- The moving work surface of a glue robot. Fixtures bolt onto it with M5 screws on a 40 mm grid, centred on the table.
- Payload 10 kg, accelerated at 3 m/s². Sag under the load should stay well below 0.05 mm.
- Datum: table centre, x along the travel.
- It rests on two upright cheeks, 10 mm wide and 132 mm long, centred at y ±86. M4 cap screws pass down through them at x -59, 0 and 59.
- One 4 mm dowel stands 5 mm out of each cheek, at (30, 86) and (-30, -86).
- The dispensing area is 200 mm along the travel and 171 mm across it, from the edge next to the second table. A second table runs alongside, 258 mm away between centres.
- A fixed sheet steel cover lies between the cheeks, 6 mm below the table.
- Glue drips on the table and is scraped off.
- 400 a year.

The dispensing area and the neighbour settle the outline: 200 mm square covers the area and leaves 58 mm between the tables.

With 10 kg in the middle, a 12 mm aluminium plate sags about 0.005 mm across the 172 mm between the cheeks' middles. The same thickness gives M5 threads a full 12 mm and leaves 7.5 mm of metal under the screw heads, which sink into counterbores 4.5 mm deep so that fixtures sit flat. Fixture screws may reach 12 mm into the plate and no further: at x ±40, y ±80 the threads open 1.5 mm over the cheeks, where a longer screw would push the table up. Elsewhere, one that stands 6 mm out below scrapes the cover.

A full 5 x 5 grid would have 25 threads. Two of them, at x 0 and y ±80, would run into the middle cheek screws, so they are left out and 23 remain.

The plate is milled in two clampings: top, outline and threads first, then turned over to face the underside, ream the dowel hole and mill the dowel slot. Both are blind, which keeps glue off the dowels. Anodising gives a hard face for scraping.

The dowels are 182 mm apart. Two round holes with a reamed fit would let that distance stray by only about 0.01 mm between table and dowels, which milling can easily exceed. So only the hole at (30, 86) is round. At (-30, -86) there is a slot 4.02 mm wide, 5 mm long and 5.5 mm deep that points at the other hole: the distance may stray by 0.5 mm either way, and the table still can't turn.

CAD program (CadQuery, mm):

```python
"""Table. x and y start at its centre, z 58 below its top face."""

import cadquery as cq

UP = (0, 0, 1)
SIDES = (-1, 1)
CLEARANCE = {3: 3.4, 4: 4.5, 5: 5.5, 6: 6.6, 8: 9.0}
COUNTERBORE = {3: (6.5, 3.5), 4: (8.0, 4.5), 5: (10.0, 5.5)}  # diameter, depth


def pair(half, about=0):
    return about - half, about + half


def row(count, pitch, about=0):
    return [about + (i - (count - 1) / 2) * pitch for i in range(count)]


PAN_T = 2
FOOT_H = 14
FLOOR_Z = FOOT_H + PAN_T
BEARER_H = 65
DECK_T = 10
DECK_SEAT = 1
BEARER_TOP = FLOOR_Z + BEARER_H
BED_T = 10
BED_Z = BEARER_TOP + DECK_T - DECK_SEAT + BED_T
TABLE_W, TABLE_T, TABLE_TOP, TABLE_GRID = 200, 12, 158 - BED_Z, row(5, 40)
CHEEK_Y = 86
CHEEK_SCREW_X = row(3, 59)
CHEEK_DOWEL_X, DOWEL_REACH = 30, 5  # one dowel through each cheek, into the pieces on both sides
SLOT_PLAY, SLOT_FLOAT = 0.02, 1  # a dowel's room across its slot and along it


def dowel_hole(spot, d, depth):
    """Blind, and reamed to that depth."""
    reamed = cq.Workplane("XY", origin=spot).circle(d / 2).extrude(depth)
    drilled = cq.Workplane("XY", origin=spot).circle((d - 0.2) / 2).extrude(depth + 2)
    return reamed.union(drilled)


def dowel_slot(slot, hole, d, depth):
    """Blind, and points at the other dowel's hole, so that their distance may stray."""
    plane = cq.Plane(origin=slot, xDir=cq.Vector(*hole) - cq.Vector(*slot), normal=UP)
    return cq.Workplane(plane).slot2D(d + SLOT_FLOAT, d + SLOT_PLAY).extrude(depth)


def table_dowels(z):
    return [(s * CHEEK_DOWEL_X, s * CHEEK_Y, z) for s in SIDES]


fixture_holes = [(x, y) for x in TABLE_GRID for y in TABLE_GRID if x or abs(y) < TABLE_GRID[-1]]
cheek_screws = [(x, y) for x in CHEEK_SCREW_X for y in pair(CHEEK_Y)]
slot, hole = table_dowels(TABLE_TOP - TABLE_T)

table = (
    cq.Workplane("XY", origin=(0, 0, TABLE_TOP - TABLE_T))
    .rect(TABLE_W, TABLE_W)
    .extrude(TABLE_T)
    .edges("|Z")
    .fillet(3)
    .faces(">Z")
    .workplane(origin=(0, 0, TABLE_TOP))
    .pushPoints(fixture_holes)
    .hole(5)  # M5 on a 40 grid
    .faces(">Z")
    .workplane(origin=(0, 0, TABLE_TOP))
    .pushPoints(cheek_screws)
    .cboreHole(CLEARANCE[4], *COUNTERBORE[4])
    .cut(dowel_hole(hole, 4, DOWEL_REACH + 0.5))
    .cut(dowel_slot(slot, hole, 4, DOWEL_REACH + 0.5))
)

result = table
```
